Rain must not creep under the square plate that closes a conduit opening in a meter cabinet's roof. From the opening's middle, the plate's brim ends at 63.5 mm, with 16 mm corner radii, and its underside begins to rise 60 mm out; on the roof, a raised rim takes up a circle of 55 mm radius, and four open 6 mm screw holes lie at the corners of a 102 mm square. A stop fixes the gap between brim and roof at 2.7 mm, the seal stays there for years in sun and frost and travels with the plate when that is taken off, and with two openings per cabinet we need 6,000 a year.

The seal has to run outside the screw holes, or they would leak. I follow the brim's edge with a closed band 5 mm wide. Its inner edge lies 58.5 mm from the middle, which is 4.5 mm beyond the holes (3 mm at the corners) and 3.5 mm beyond the foot of the raised rim, so it rests on flat roof all the way round.

The material is closed-cell EPDM foam: it soaks up no water and stands weather. It is 4 mm thick, and under the flat of the brim the fixed gap squeezes it by (4 - 2.7) / 4 = 33%, which lets it follow small unevenness in painted sheet.

It is self-adhesive and sticks to the plate, so the two come off together. A steel-rule die cuts it from sheet, a cheap tool for 6,000 a year.

CAD program (CadQuery, mm):

```python
"""Hub gasket. Self-adhesive closed-cell EPDM under the plate's brim: keeps rain from the opening and the hub's screw holes"""

import cadquery as cq

HUB_PLATE = 127
HUB_PLATE_R = 16
HUB_GASKET_BAND = 5
HUB_GASKET_T = 4

opening = HUB_PLATE - 2 * HUB_GASKET_BAND

hole = (
    cq.Workplane("XY")
    .rect(opening, opening)
    .extrude(HUB_GASKET_T)
    .edges("|Z")
    .fillet(HUB_PLATE_R - HUB_GASKET_BAND)
)

result = (
    cq.Workplane("XY")
    .rect(HUB_PLATE, HUB_PLATE)
    .extrude(HUB_GASKET_T)
    .edges("|Z")
    .fillet(HUB_PLATE_R)
    .cut(hole)
)
```
